This part carries a motorised camera's turntable. From the pan axis, heights over the table, it holds two 20 x 32 x 7 bearings and a 3 mm spacer between 30.5 and 47.5, under a keeper with M3 screws at (±21, 0). Posts with 6 mm M3 studs seat at 41.6, at (±32, ±32), (33, 7) and (30, −15). M3 screws hold the cover at (±20, ±49), height 47, and the motor plate at (−44, ±28), height 31; M2 screws hold a switch board at (±7, −30.8), height 45.5, its switch hanging at (0, −23.3). A belt pulley turns round the bearings' housing: its web lies below, up to 26, its rim between radii 22 and 26.5, and its flag passes through the switch, up to 42.5. The motor's 13 mm pinion rises through at (−54.1, 0), and a grommet for a 7 mm hole sits at (0, −48). A 5.5 mm screw head turning at radius 44, from 51 to 54, must stop 172.5° either side of (0, −44). Turntable screws at radii 36.6 and 54 need driver access from below. Everything fits inside radius 59.5; load 6.6 N m; 20,000 yearly.

So many bosses at different heights on one disc call for a die casting. At 20,000 a year the die replaces a lot of milling. A380 is cast, then faced, bored and tapped in one set-up, so both bearings share one bore of 31.99 mm and lie in line.

The plate is 2 mm thick and 115 mm across. Bearing forces of 6.6 N m/10 mm = 660 N enter at the hub, and a rib runs from there toward each of the four main posts. The post bosses are 6.4 mm long, to take the whole stud.

The stop is a cast post, about 6 mm thick, at (0, 44). It meets the 5.5 mm head when their centres are 5.75 mm apart, which at radius 44 is 7.5° short of half a turn. It reaches 53.4, so they overlap by 2.4 mm.

A notch in the edge clears the pinion. An 8 mm hole and a second notch let a driver through; the turntable brings each screw over them.

The model, in build123d:

```python
"""Pan chassis."""

import math
from build123d import *

PAN_RANGE = (-170, 170)
OVERRUN = 2.5  # degrees from each limit to its hard stop
DRAFT = 1
ROOT_R = 0.6  # at the foot of cast bosses and ribs
BOWL_Z = 3
BOWL_WALL = 2.4
PLATE_Z, PLATE_T = BOWL_Z + BOWL_WALL, 1.2  # bottom plate
PLATE_TOP = PLATE_Z + PLATE_T
POST_AT = [(x * 32, y * 32) for x in (-1, 1) for y in (-1, 1)]
POST_L = 35
PITCH = 2
PINION_TEETH = 16
PAN_TEETH = 80
PAN_BELT = 106


def pitch_r(teeth):
    return teeth * PITCH / (2 * math.pi)


def centres(teeth, belt):
    """From a pulley's axis to its pinion's, with the belt taut."""
    big, small, c = pitch_r(teeth), pitch_r(PINION_TEETH), 50
    for _ in range(20):
        a = math.asin((big - small) / c)
        c = (belt * PITCH - math.pi * (big + small) - 2 * a * (big - small)) / (2 * math.cos(a))
    return c


PAN_C = centres(PAN_TEETH, PAN_BELT)
SEAT_GRIP = 0.01
PAN_BEARING = (20, 23.8, 28.6, 32, 7)  # 6804: bore, over the inner ring, inside the outer ring, outside, width
PAN_SEAT, PAN_SPACER = 30.5, 3  # the shoulder under the lower bearing
PAN_HUB_R, PAN_HUB_TOP = 18.6, PAN_SEAT + 2 * PAN_BEARING[4] + PAN_SPACER
PAN_KEEPER_R = 21
CHASSIS_R, CHASSIS_Z, CHASSIS_T = 57.5, 43, 2
COVER_SCREWS = [(x * 20, y * 49) for x in (-1, 1) for y in (-1, 1)]
COVER_SEAT = 47
PAN_MOTOR_Z, PAN_DAMPER_T, PAN_PLATE_T = 28.5, 1, 1.5
PAN_PLATE_TOP = PAN_MOTOR_Z + PAN_DAMPER_T + PAN_PLATE_T
PAN_EARS = [(-44, -28), (-44, 28)]
PAN_FLAG_R = 23.3
STOP_POST_D, STOP_HEAD_D = 6, 5.5  # the pan's hard stop: a screw head under the turntable meets a post of the chassis
PAN_STOP_R = round((STOP_POST_D + STOP_HEAD_D) / 4 / math.sin(math.radians(180 - PAN_RANGE[1] - OVERRUN) / 2), 1)
SERVICE_D, SERVICE_HOLE, SERVICE_NOTCH = 8, (30, 21), -20  # turned over this hole and this notch, the turntable's screws at radii 36.6 and 54 come out
HOME_SCREWS = [(-7, 7.5), (7, 7.5)]
SWITCH = (4.2, 6.4, 5.4, 3)  # slotted optical switch: width, length, height, slot
PAN_HOME_Z = 45.5
LEAD_HOLE, LEAD_D = (0, -48), 7
PAN_GUIDE_POST = (30, -15)
DISC_Z = 54
LUG_R = 54
CLIP_REACH = 7
BASE_CLIP_X = 33


def tan(degrees):
    return math.tan(math.radians(degrees))


def polar(r, degrees):
    return r * math.cos(math.radians(degrees)), r * math.sin(math.radians(degrees))


def turned(profile):
    """A solid of revolution about z from (r, z) points; a third number rounds that corner."""
    with BuildPart() as solid:
        with BuildSketch(Plane.XZ):
            add(outline(profile))
        revolve(axis=Axis.Z)
    return solid.part


def outline(points):
    """A face from (x, y) points; a third number rounds that corner."""
    ring = [p[:2] for p in points]
    clockwise = sum(a[0] * b[1] - a[1] * b[0] for a, b in zip(ring, ring[1:] + ring[:1])) < 0
    with BuildSketch() as face:
        Polygon(*(ring[::-1] if clockwise else ring), align=None)
        for x, y, r in (p for p in points if len(p) == 3):
            fillet(face.vertices().sort_by_distance((x, y, 0))[0], r)
    return face.sketch


def peg(d, tip, root, at=(0, 0), draft=DRAFT):
    """A drafted boss or core pin along z, d across at its tip."""
    wide = d / 2 + abs(root - tip) * tan(draft)
    return Pos(*at) * turned([(0, tip), (d / 2, tip), (wide, root), (0, root)])


def cast_boss(d, tip, face, at=(0, 0), draft=2):
    """A drafted boss that blends into the face it stands on."""
    wide, sunk = d / 2 + abs(face - tip) * tan(draft), face + math.copysign(0.3, face - tip)
    return Pos(*at) * turned([(0, tip), (d / 2, tip), (wide, face, ROOT_R), (wide + ROOT_R + 0.1, face), (wide + ROOT_R + 0.1, sunk), (0, sunk)])


def cast_rib(length, width, tip, face, at, turn=0, draft=3):
    """A drafted rib along x that blends into the face it stands on; its ends lie in bosses or other ribs."""
    wide, sunk = width / 2 + abs(face - tip) * tan(draft), face + math.copysign(0.3, face - tip)
    side = [(width / 2, tip), (wide, face, ROOT_R), (wide + ROOT_R + 0.1, face), (wide + ROOT_R + 0.1, sunk)]
    with BuildPart() as rib:
        with BuildSketch(Plane.YZ):
            add(outline(side + [(-p[0], *p[1:]) for p in side[::-1]]))
        extrude(amount=length / 2, both=True)
    return Pos(*at) * Rot(0, 0, turn) * rib.part


def rod(d, z0, z1, at=(0, 0)):
    return Pos(*at, min(z0, z1)) * Solid.make_cylinder(d / 2, abs(z1 - z0))


def block(xs, ys, zs):
    return Pos(min(xs), min(ys), min(zs)) * Solid.make_box(*(abs(b - a) for a, b in (xs, ys, zs)))


def wedge(w, d, tip, root, at=(0, 0), draft=DRAFT, r=0):
    """A drafted rectangular rib or pocket along z, w by d at its tip."""
    grow = abs(root - tip) * tan(draft)
    with BuildPart() as solid:
        for z, more in ((tip, 0), (root, grow)):
            with BuildSketch(Plane.XY.offset(z)):
                with Locations(at):
                    RectangleRounded(w + 2 * more, d + 2 * more, r + more) if r else Rectangle(w + 2 * more, d + 2 * more)
        loft(ruled=True)
    return solid.part


def clip_screw(x):
    return x, CLIP_REACH


PAN_HOME_SCREWS = [(-x, -PAN_FLAG_R - y) for x, y in HOME_SCREWS]
PAN_KEEPER_SCREWS = [(-PAN_KEEPER_R, 0), (PAN_KEEPER_R, 0)]
CLIP_POSTS = [clip_screw(BASE_CLIP_X), PAN_GUIDE_POST]
POST_TOP, POST_HOLES = PLATE_TOP + POST_L, POST_AT + CLIP_POSTS
STOCK = 0.3  # left on the castings where they are machined


def chassis_casting():
    """The pan chassis as it leaves the die."""
    top, seat = CHASSIS_Z + CHASSIS_T, PAN_BEARING[3] / 2
    with BuildPart() as chassis:
        add(turned([(0, CHASSIS_Z), (CHASSIS_R - 2, CHASSIS_Z, 0.8), (CHASSIS_R - 1.8, CHASSIS_Z - 2.5), (CHASSIS_R - 0.1, CHASSIS_Z - 2.5), (CHASSIS_R, CHASSIS_Z), (CHASSIS_R - 0.1, top), (0, top)]))
        add(block((CHASSIS_R - 1.5, CHASSIS_R), (-9, 9), (CHASSIS_Z - 0.7, CHASSIS_Z + 0.7)))  # land for the gate
        add(wedge(30, 18, CHASSIS_Z, top + 1, (-PAN_C - 6, 0), 2, r=6) + wedge(30, 18, CHASSIS_Z, 39, (-PAN_C - 6, 0), 2, r=6), mode=Mode.SUBTRACT)  # room for the pinion
        add([cast_boss(2 * PAN_HUB_R - 0.6, PAN_SEAT - 1.5, CHASSIS_Z), cast_boss(2 * PAN_HUB_R - 0.2, PAN_HUB_TOP + STOCK, top)])
        add([cast_boss(6.4, PAN_HUB_TOP + STOCK, top, at) for at in PAN_KEEPER_SCREWS])
        for x, y in POST_AT:
            add(cast_rib(26, 1.8, top + 1.7, top, polar(30.5, turn := math.degrees(math.atan2(y, x))), turn))  # rib from the hub
        for at in POST_HOLES:
            add([cast_boss(6.5, POST_TOP, CHASSIS_Z, at), cast_boss(6.5, POST_TOP + 6.4, top, at)])
        for at in COVER_SCREWS:
            add([peg(6.5, CHASSIS_Z - 1, CHASSIS_Z + 0.5, at, 2), cast_boss(6.5, COVER_SEAT, top, at)])
        for at in PAN_EARS:
            add(cast_boss(6.4, PAN_PLATE_TOP, CHASSIS_Z, at))
            add(peg(3.6, PAN_PLATE_TOP + 7, top + 1, at, 3), mode=Mode.SUBTRACT)
        for at in PAN_HOME_SCREWS:
            add([cast_boss(4.6, CHASSIS_Z - 1.5, CHASSIS_Z, at), peg(4.6, PAN_HOME_Z, top - 0.5, at, 2)])
        add(cast_boss(STOP_POST_D - 0.1, DISC_Z - 0.6, top, (0, PAN_STOP_R)))  # the pan's hard stop
        add([peg(SERVICE_D, CHASSIS_Z - 0.2, top + 1, SERVICE_HOLE, 3), *(Rot(0, 0, SERVICE_NOTCH) * wedge(2 * SERVICE_D, SERVICE_D, CHASSIS_Z, z, (LUG_R + SERVICE_D / 2, 0), 2, r=3) for z in (39, top + 1))], mode=Mode.SUBTRACT)
        add(wedge(SWITCH[0] + 1.2, SWITCH[1] + 0.8, CHASSIS_Z - 0.2, top + 1, (0, -PAN_FLAG_R), 3, r=0.8), mode=Mode.SUBTRACT)
        add(peg(LEAD_D, CHASSIS_Z - 0.2, top + 1, LEAD_HOLE, 3), mode=Mode.SUBTRACT)
        add(turned([(0, 20), (seat - 1.6, 20), (seat - 1.4, PAN_SEAT + STOCK), (seat - 0.7, PAN_SEAT + STOCK), (seat - STOCK, 50), (0, 50)]), mode=Mode.SUBTRACT)
    return chassis.part


def bearing_seat(d, shoulder, mouth):
    """A bored seat with its lead-in."""
    return turned([(0, shoulder), (d / 2, shoulder), (d / 2, mouth - 0.3), (d / 2 + 0.3, mouth), (0, mouth)])


with BuildPart() as chassis:
    add(chassis_casting())
    add([rod(60, PAN_HUB_TOP, 50), bearing_seat(PAN_BEARING[3] - SEAT_GRIP, PAN_SEAT, PAN_HUB_TOP)], mode=Mode.SUBTRACT)
    add([rod(3, 25, 50, at) for at in PAN_KEEPER_SCREWS + POST_HOLES + COVER_SCREWS + PAN_EARS], mode=Mode.SUBTRACT)
    add([rod(2, 40, 50, at) for at in PAN_HOME_SCREWS], mode=Mode.SUBTRACT)

result = chassis.part
```
